The front of a small pressure gauge needs a clear cover that also sets a reminder mark: the user turns it by hand until the mark shows the wanted pressure, and it must stay there.

Zero is the front of the case's lip, a flat steel flange 0.8 mm thick and Ø40 outside. Behind it the case is Ø37.8. The pointer's spindle stands 0.3 mm in front of zero. A soft ring, 38 × 1 mm, lies on the lip to give friction and keep dust out. The mark is a separate green tongue, 1.2 mm thick and 8 mm wide at the rim, welded into your part just in front of the ring.

The cover goes on from the front by a push, with no tools or screws. It will be wiped and knocked in a workshop at −5 to 60 °C. Yearly need: 60,000.

Clear, tough and springy enough to snap on: that is polycarbonate, moulded in a polished tool.

The pane is 1.5 mm thick and starts 2 mm in front of the lip, so it clears the spindle by 1.7 mm. A sill 0.82 mm in front of the lip squeezes the soft ring by 18%, which gives the friction that holds the setting.

A skirt, Ø42.5 outside, reaches 5.5 mm behind zero and turns on the lip's edge. Four barbs reach 0.45 mm inward behind the lip. The skirt is stiff where it joins the pane, so a slot beside each barb frees a strap 17 mm long and 1.1 mm thick. It bows outward as the barb passes, with a strain of about 2% for a straight strap. The same slots let the tool form the barbs' square backs. A pocket at the rim takes the mark.

The part in FreeCAD (millimetres):

```python
"""Window. +Z points to the front; the front of the case's lip, the brief's zero, lies at Z = CASE_TOP."""

import FreeCAD as App
import Part
from FreeCAD import Vector

GAUGE_R, GAUGE_FACE, CASE_LIP, MARKER_W = 21.25, 72, 20, 8
CASE_T = 0.8
CASE_TOP = 68.5
PANE_Z, SILL_Z, SKIRT_Z, STRAPS, STRAP_L = GAUGE_FACE - 1.5, CASE_TOP + 0.82, CASE_TOP - 5.5, 4, 17  # window
Z_AXIS = Vector(0, 0, 1)


def both_sides(points):
    return points + [(-x, y) for x, y in reversed(points) if x]


def outline(points):
    """A closed outline."""
    return Part.Face(Part.makePolygon(points + points[:1]))


def turned(points, arc=360):
    """Revolves (radius, height) points about the Z axis."""
    return outline([Vector(r, 0, z) for r, z in points]).revolve(Vector(), Z_AXIS, arc)


def window_slot():
    """Frees a springy strap of the window's skirt, which carries a barb"""
    height = SILL_Z - CASE_TOP + CASE_T
    return Part.makeBox(40, STRAP_L, height, Vector(CASE_LIP - 6, -STRAP_L / 2, SILL_Z - height))


def make_marker():
    points = both_sides([(0.4, 15), (3, 18.4), (MARKER_W / 2, 18.4), (MARKER_W / 2, GAUGE_R + 1)])
    return outline([Vector(x, y, SILL_Z) for x, y in points]).extrude(Vector(0, 0, PANE_Z - SILL_Z))


bore, sill, barb = CASE_LIP + 0.1, CASE_LIP - 1.1, CASE_LIP - 0.45
window = turned([(0, GAUGE_FACE), (GAUGE_R - 0.1, GAUGE_FACE), (GAUGE_R, SKIRT_Z), (bore + 0.07, SKIRT_Z),
                 (bore, SILL_Z), (sill, SILL_Z), (sill - 0.05, PANE_Z), (0, PANE_Z)])
rim = [e for e in window.Edges if isinstance(e.Curve, Part.Circle) and e.CenterOfMass.z > GAUGE_FACE - 0.01]
window = window.makeFillet(1, rim)

strap_barb = turned([(bore + 0.2, SKIRT_Z), (barb, CASE_TOP - CASE_T - 0.5), (barb, CASE_TOP), (bore + 0.2, CASE_TOP)],
                    arc=12)
angles = [i * 360 / STRAPS for i in range(STRAPS)]
window = window.multiFuse([strap_barb.rotated(Vector(), Z_AXIS, a - 6) for a in angles])
for a in angles:
    window = window.cut(window_slot().rotated(Vector(), Z_AXIS, a))
window = window.cut(make_marker())

result = window.removeSplitter()
Part.show(result)
```
